- Carries a gear inside a small plastic gearbox and a belt pulley on top of it, turning together at 475 rpm.
- Heights in mm, from the shaft's lower end:
  - lower bearing, plastic, bore 2.15: 0.2 to 1.8
  - gear, bore 1.95: 1.9 to 6.9, then a recess 3.2 wide and 0.5 deep in its top face
  - upper bearing, bore 2.15: 7.6 to 12.4
  - pulley, blind bore 1.95: 12.6 to 17.5
- The gear is pressed on from below. The pulley goes on last, with the gearbox shut, so the lower end must be within reach of a support.
- Load: about 2.5 N mm to the pulley, and up to 2 N of belt pull at height 16.6.
- Greased, indoors; 200,000 a year.

Two press fits and two running fits on one line suit a plain 2 mm shaft: it grips in 1.95 mm bores and runs in 2.15 mm ones. The belt bends it most at the top of the upper bearing: 2 N x 4.2 mm = 8.4 N mm, or about 11 MPa, so soft C10C steel is ample.

The gear needs a definite height. A collar 3 mm across and 0.5 mm thick starts at 6.9 mm, and the gear is pressed up against it. The collar sinks into the gear's recess and takes no room from the bearing above. Cold heading upsets it from 2 mm wire without cutting, which suits this volume. The press zones are knurled afterwards.

The length is 17.5 mm. The upper end meets the floor of the pulley's bore, and the lower end stands 0.2 mm out of the gearbox for the press's anvil. Both ends have 0.25 mm chamfers to enter the bores.

The model, in build123d:

```python
"""Pulley shaft."""

from build123d import *

SHAFT, SHAFT_POINT = 2, 0.25
STOP_D = 3
STOP_T = 0.5
FACE = 2.4
LEVELS = (23, 25.8, 28.7)  # undersides of three gears' large wheels, above the floor; the middle one is on this shaft, over its pinion
PULLEY_SHAFT_Z, PULLEY_SHAFT_L = 20.8, 17.5  # height of the lower end above the floor, 0.2 below the gearbox; length
PULLEY_SHAFT_STOP = LEVELS[1] + FACE - STOP_T - PULLEY_SHAFT_Z
ON_FLOOR = (Align.CENTER, Align.CENTER, Align.MIN)
length = PULLEY_SHAFT_L
stop = PULLEY_SHAFT_STOP

with BuildPart() as shaft:
    Cylinder(SHAFT / 2, length, align=ON_FLOOR)
    chamfer(shaft.edges().filter_by(GeomType.CIRCLE), SHAFT_POINT)
    with Locations((0, 0, stop)):
        Cylinder(STOP_D / 2, STOP_T, align=ON_FLOOR)

result = shaft.part
```
